- Keeps the inner rings of two motor bearings apart and carries the clamping force between them.
- Bearings: 10 × 22 × 6 mm, with inner rings 13.8 mm outside. Their facing sides are 12 mm apart.
- Shaft through the middle: 10 mm, ground.
- The stationary housing round it has a 19 mm bore.
- An M4 screw at the shaft's end, tightened to 2 N·m, pulls about 2.5 kN through the stack.
- Turns with the shaft at up to 4,600 rpm.
- Needed: 1,200 a year.

The screw's pull must go from ring to ring and never through the balls, so this is a short sleeve with two square ends. It is turned from 6061 bar, 12 mm long.

The outside is 13 mm. That stays 0.4 mm inside the edge of each inner ring, clear of the seals and outer rings. The 10.2 mm bore slides over the ground shaft without touching it, because the bearings do the centring.

The section left is 51 mm², so 2.5 kN gives 49 MPa, well within 6061. Steel would add mass for strength that isn't used. The piece is tumbled but not anodised, so no coating enters the length.

The part in build123d (millimetres):

```python
"""Bearing spacer."""

from build123d import *

SPACER_D = 13
SPACER_BORE = 10.2
BEARING = (10, 22, 6, 13.8)
BEARING_ZS = (9, 27)
LOW = (Align.CENTER, Align.CENTER, Align.MIN)
CUT = Mode.SUBTRACT


def rounds(d, z0, z1, spots=((0, 0),), mode=Mode.ADD, plane=Plane.XY):
    """Bosses, or with mode CUT holes, square to a plane."""
    with Locations(*[plane.location * Pos(x, y, z0) for x, y in spots]):
        Cylinder(d / 2, z1 - z0, align=LOW, mode=mode)


SPACER_L = BEARING_ZS[1] - BEARING_ZS[0] - BEARING[2]

with BuildPart() as spacer:
    rounds(SPACER_D, 0, SPACER_L)
    rounds(SPACER_BORE, 0, SPACER_L, mode=CUT)

result = spacer.part
```
